The thumb of a prosthetic hand bends by walking round a fixed gear: a worm travels with the thumb, and this gear stays put. Datum: bend axis; y towards the worm when the thumb is open, z towards the thumb's tip; mm.

- The worm has module 0.8, 20°, one right-hand start and pitch diameter 9.6. Its axis is 16 from the bend axis and swings through 72°, from y towards z.
- The gear is held by two pins of 3.012, at (0,0) and (6.6,−0.5).
- A 2.012 pin of another link passes at (3.2,2.2) and must not touch.
- The gear stands in a slot with 5.1 free across; the slot's floor is at z −4.5.
- Torque 2.4 Nm at peak, held for long periods with the motor off.
- Greased, behind a soft cover.
- 150 a year.

At 16 mm from a 9.6 mm worm, module 0.8 gives 28 teeth. The worm only travels 72°, and a full wheel would hit the slot's floor, so I keep a sector of nine teeth. It covers 116° and leaves more than a tooth to spare at each end.

Peak torque puts 2.4 / 0.0112 = 214 N on the teeth. To spread it, the 5 mm wide rim is hollowed round the worm, and the flanks touch along a line instead of at a point. Phosphor bronze runs well against a steel worm.

The rim is turned and the sector milled out. The teeth are hobbed with the piece held on its own pivot bore, so they run true to it.

Both 3 mm holes are reamed for a press fit, and the second one keeps the gear from turning. A 2.4 mm hole clears the link's pin. Round the pivot about 1.2 mm of metal is left at the thinnest place.

CAD program (CadQuery, mm):

```python
"""Bend wheel, drawn flat: x and y here are the brief's y and z, and z runs along the bend axis from the middle of the gear's width."""

import math
import cadquery as cq

PIVOT_D = 3
SIDE_PLAY = 0.1
LEAD_IN = 0.3
CLEAR = {2: 2.4, 2.5: 2.9, 3: 3.4}  # ISO 273 medium holes
THUMB_ANCHOR = (3.2, 2.2)
MODULE, PRESSURE_ANGLE, BACKLASH = 0.8, 20, 0.06
WORM_PITCH_D = 9.6
WORM_LEAD = math.pi * MODULE
BEND_TEETH = 28
WHEEL_W = 5
THROAT_R, THROAT_DEPTH = WORM_PITCH_D / 2 - MODULE, MODULE / 4  # the rim is hollowed round the worm
BEND_SECTOR, BEND_HUB_R = (-1, 7), 2.8  # the first and last tooth that is left of the bend wheel
LOCK_PIN = (6.6, -0.5)


def polar(length, angle):
    return length * math.cos(math.radians(angle)), length * math.sin(math.radians(angle))


def wheel_radius(teeth):
    return MODULE * (teeth / 2 + 1) + THROAT_DEPTH


def tooth_gap(teeth, z):
    """The gap before the tooth on +x, at z from the wheel's middle: what the worm's thread leaves as it rolls through this plane."""
    worm_r, pitch_r = WORM_PITCH_D / 2, MODULE * teeth / 2
    reach, slope = math.hypot(worm_r, z), math.tan(math.radians(PRESSURE_ANGLE))
    radii = [pitch_r + MODULE * (k / 3 - 1) for k in range(9)]
    middle = MODULE / 2 * math.atan2(z, worm_r) - WORM_LEAD / 2
    half = WORM_LEAD / 4 + BACKLASH / 2 - (reach - worm_r) * slope

    def involute(r, base_r):
        angle = math.acos(min(1, base_r / r))
        return math.tan(angle) - angle

    flanks = []
    for side in (-1, 1):
        base_r = pitch_r / math.hypot(1, slope * worm_r / reach + side * MODULE / 2 * z / reach ** 2)
        flank = []
        for r in radii:
            turn = half / pitch_r + involute(r, base_r) - involute(pitch_r, base_r)
            flank.append(cq.Vector(*polar(r, math.degrees(middle / pitch_r + side * turn)), z))
        flanks.append(flank)
    left, right = flanks
    bottom = cq.Vector(*polar(pitch_r - 1.25 * MODULE, math.degrees(middle / pitch_r)), z)
    return cq.Wire.assembleEdges([
        cq.Edge.makeSpline(left, parameters=radii),
        cq.Edge.makeSpline(right, parameters=radii),
        cq.Edge.makeThreePointArc(left[0], bottom, right[0]),
        cq.Edge.makeLine(left[-1], right[-1]),
    ])


def bend_sector():
    """A hub with a fan that ends in the gaps before the first and after the last tooth."""
    (first, last), root = BEND_SECTOR, MODULE * (BEND_TEETH / 2 - 1.25)
    start, end = 360 * (first - 0.5) / BEND_TEETH, 360 * (last + 0.5) / BEND_TEETH
    middle = (start + end) / 2
    shoulder_r, rim_r = root - SIDE_PLAY, wheel_radius(BEND_TEETH)
    lean = math.degrees(math.acos(BEND_HUB_R / shoulder_r))  # from a shoulder to where its tangent meets the hub
    return (
        cq.Workplane("XY")
        .moveTo(*polar(BEND_HUB_R, start - lean))
        .lineTo(*polar(shoulder_r, start))
        .lineTo(*polar(rim_r, start))
        .threePointArc(polar(rim_r, middle), polar(rim_r, end))
        .lineTo(*polar(shoulder_r, end))
        .lineTo(*polar(BEND_HUB_R, end + lean))
        .threePointArc(polar(BEND_HUB_R, middle + 180), polar(BEND_HUB_R, start - lean))
        .close()
        .extrude(WHEEL_W / 2, both=True)
    )


# the throat and the tooth gaps; the flanks wrap round the worm, and touch it along a line
throat = (
    cq.Workplane("XZ")
    .moveTo((WORM_PITCH_D + MODULE * BEND_TEETH) / 2, 0)
    .circle(THROAT_R)
    .revolve(360, (0, 0, 0), (0, 1, 0))
)
gap = cq.Workplane(obj=cq.Solid.makeLoft([tooth_gap(BEND_TEETH, (WHEEL_W + 0.2) * k / 6) for k in range(-3, 4)]))

wheel = bend_sector().cut(throat)
for k in range(BEND_SECTOR[0], BEND_SECTOR[1] + 2):
    wheel = wheel.cut(gap.rotate((0, 0, 0), (0, 0, 1), 360 * k / BEND_TEETH))

# reamed holes with their lead-in, and the thumb's screw hole
wheel = (
    wheel.faces(">Z")
    .workplane(origin=(0, 0, WHEEL_W / 2))
    .pushPoints([(0, 0), LOCK_PIN])
    .cskHole(PIVOT_D, PIVOT_D + 2 * LEAD_IN, 90)
    .pushPoints([THUMB_ANCHOR])
    .hole(CLEAR[2])
)

result = wheel
```
